Six pins join the annular piston of a DN200 vacuum valve to its sealing ring, which makes 2,400 pins a year. With the piston's top as zero and the ring touching the valve plate, each pin screws into an M5 thread 6.5 mm deep, passes a 10 mm bore in the body from z 3.5 to 15 mm, and carries the ring's underside at z 17.5 mm; the ring's lip is 4.5 mm thick and has a keyhole, 9 mm wide at the entry and 5.6 mm where the pin works, by which the pin also pulls the ring down. From this position the piston moves 2 mm down and 3.5 mm up; up to 7 bar of air stands below the bore and vacuum with halogen gas above, leaked air must escape to the vented side under the piston, and each pin pushes with 0.82 kN at 120 °C.

Air must never reach the vacuum along this pin, so it carries two seals with a vented space between them. It is turned from stainless 304 in one chucking, which keeps seals and shoulders on one axis, then electropolished.

The shank is 9.6 mm, 0.2 mm clear of the bore all round. Grooves of 7.1 mm diameter at z 6.8 and 10.6 mm take O-rings of 1.8 mm cord, squeezed 19 %. Over the full travel their centres stay inside the bore. A 0.8 mm cross hole between them meets a 1.8 mm hole that leaves through the thread.

Shoulders at both ends carry the push, not the thread. The shank's weakest section, at a groove, has 37 mm²: 820 / 37 = 22 MPa.

The neck is 5 mm thick and 4.7 mm long, 0.2 mm more than the lip. The 8 mm head passes the keyhole's entry but not its narrow end, and has a slot for a screwdriver.

The part in build123d (millimetres):

```python
"""Ring pin."""

from build123d import *

FLOOR = 26
STROKE = 2
LAND_H = 2.5
PISTON_Z, PISTON_H = LAND_H + STROKE, 6.5
RING_Z = FLOOR + STROKE + 0.5
LIP_H = 4.5
PIN_D = 9.6
NECK_D = 5
PIN_HEAD_D = 8
PIN_HEAD_H = 2
PIN_THREAD = 6.3
PIN_L, NECK_L = RING_Z - PISTON_Z - PISTON_H, LIP_H + 0.2
PIN_SEALS = (6.8, 10.6)
PIN_GROOVE_D = 7.1
PIN_GROOVE_W = 2.2
PIN_VENT_Z, PIN_VENT_D, PIN_PORT_D = sum(PIN_SEALS) / 2, 1.8, 0.8  # the room between the seals breathes through the pin to the vented side under the piston
DOWN = (Align.CENTER, Align.CENTER, Align.MAX)


def turned(*points):
    """A solid turned about Z from corners (radius, height)."""
    with BuildPart() as part:
        with BuildSketch(Plane.XZ):
            Polygon(*points, align=None)
        revolve(axis=Axis.Z)
    return part.part


def groove(rim, root, middle, width):
    """The corners of a seal groove in a turned profile; a negative width runs downward."""
    return (rim, middle - width / 2), (root, middle - width / 2), (root, middle + width / 2), (rim, middle + width / 2)


def bores(level, places, d, depth):
    """Holes that go down from a height or plane, or up if the depth is negative."""
    plane = level if isinstance(level, Plane) else Plane.XY.offset(level)
    hole = Solid.make_cylinder(d / 2, abs(depth), Plane.XY.offset(min(0, -depth)))
    return [plane.location * (at if isinstance(at, Location) else Pos(at)) * hole for at in places]


r, neck, head, top = PIN_D / 2, NECK_D / 2, PIN_HEAD_D / 2, PIN_L + NECK_L + PIN_HEAD_H
with BuildPart() as pin:
    add(turned((0, -PIN_THREAD), (2, -PIN_THREAD), (2.5, 0.5 - PIN_THREAD), (2.5, -1.6), (1.9, -1.6), (1.9, 0), (r, 0),
               *[corner for z in PIN_SEALS for corner in groove(r, PIN_GROOVE_D / 2, z, PIN_GROOVE_W)], (r, PIN_L), (neck, PIN_L), (neck, PIN_L + NECK_L),
               (head, PIN_L + NECK_L), (head, top), (0, top)))
    with Locations((0, 0, top)):
        Box(PIN_HEAD_D, 1, 1, align=DOWN, mode=Mode.SUBTRACT)
    add(bores(PIN_VENT_Z + 0.5, [(0, 0)], PIN_VENT_D, PIN_L) + bores(Plane.YZ, [(0, PIN_VENT_Z)], PIN_PORT_D, -PIN_D), mode=Mode.SUBTRACT)

result = pin.part
```
